A 40 mm table tennis ball comes down a ramp, rolls over this floor and is caught by two spinning tyres.

Positions are from the midpoint between the tyres' axes, x toward the ramp, y across, heights from the deck on which the floor lies.

- The flat treads begin 22 mm above the deck; the ball's centre must not pass lower.
- The ball lands from the ramp at x 40. The deck ends at x 22.5.
- Ramp rails, 25 mm apart inside, run on both sides of the floor behind the deck and swing upward. Their roots start at x 23 and slope up; as far as x 25.5 their bevelled inner edges lie below the floor's underside.
- Motor housings of 26.8 mm diameter stand at y ±34.
- Screws, 2 mm: at x -18.5, y ±17.5 through the deck into nuts; at x 18.5, y ±17.5 through the deck into a bracket; at x 28 and 38, y ±7.5 into the same bracket, under the overhang. The bracket's screws have low heads, 3.5 mm across and 0.8 mm high, so that the ball rolls by.
- A stick-on button, 10 mm across, sits at x -17.
- The bracket takes the ramp's loads. Yearly need: 3,000.

The ball's centre rides 20 mm above its floor, so the floor must be 2 mm thick to bring it to the treads. That is a standard acrylic sheet, cut by laser.

The main field is 45 x 44 mm and covers the deck from front to rear. Behind it a tongue 20 mm long reaches x 42.5, so the ball lands 2.5 mm inside its end. The tongue is 24.5 mm wide, which leaves 0.25 mm to each rail.

Two scallops of 13.7 mm radius go round the motor housings with 0.3 mm to spare. Outer corners have a 5 mm radius. The inner corners at the tongue's root have 4.5 mm, since a sharp one would start a crack in acrylic. They spread over the rails' roots, which pass beneath.

All eight screw holes are 2.2 mm, so that small errors between deck and bracket don't strain the sheet.

The model, in CadQuery:

```python
"""Launch plate."""

import math
import cadquery as cq

PLAY = 0.3  # a side, between cut or moulded pieces that must not bind
SHEET = 2
DECK_L = 45
M2_CLEAR = 2.2
PLATE_W, PLATE_R = 44, 5
TONGUE_L, TONGUE_W, TONGUE_R = 20, 24.5, 4.5
PLATE_SCREW_X, PLATE_SCREW_Y = 18.5, 17.5
TONGUE_SCREW_X, TONGUE_SCREW_Y = 33, 7.5
WHEEL_Y = 34
HOLDER_D = 26.8
SCALLOP_R = HOLDER_D / 2 + PLAY  # in the launch plate
HOLE_PITCH = 5
WHEELS = [(0, -WHEEL_Y), (0, WHEEL_Y)]
FRONT_SCREWS, REAR_SCREWS = ([(a * PLATE_SCREW_X, b * PLATE_SCREW_Y) for b in (-1, 1)] for a in (-1, 1))
PLATE_SCREWS = FRONT_SCREWS + REAR_SCREWS
TONGUE_SCREWS = [(TONGUE_SCREW_X + a * HOLE_PITCH, b * TONGUE_SCREW_Y) for b in (-1, 1) for a in (-1, 1)]

tongue = cq.Workplane("XY").center((DECK_L + TONGUE_L) / 2, 0).rect(TONGUE_L, TONGUE_W).extrude(SHEET)

plate = (
    cq.Workplane("XY")
    .rect(DECK_L, PLATE_W)
    .extrude(SHEET)
    .union(tongue)
    .edges("|Z")
    .filter(lambda e: e.Center().x > DECK_L / 2 + 1 or abs(e.Center().y) > TONGUE_W / 2 + 1)
    .fillet(PLATE_R)
    .edges("|Z")
    .filter(lambda e: math.hypot(e.Center().x - DECK_L / 2, abs(e.Center().y) - TONGUE_W / 2) < 0.1)
    .fillet(TONGUE_R)
)
plate = plate.cut(cq.Workplane("XY").pushPoints(WHEELS).circle(SCALLOP_R).extrude(SHEET))
plate = (
    plate.faces(">Z")
    .workplane(origin=(0, 0, SHEET))
    .pushPoints(PLATE_SCREWS + TONGUE_SCREWS)
    .hole(M2_CLEAR)
)

result = plate
```
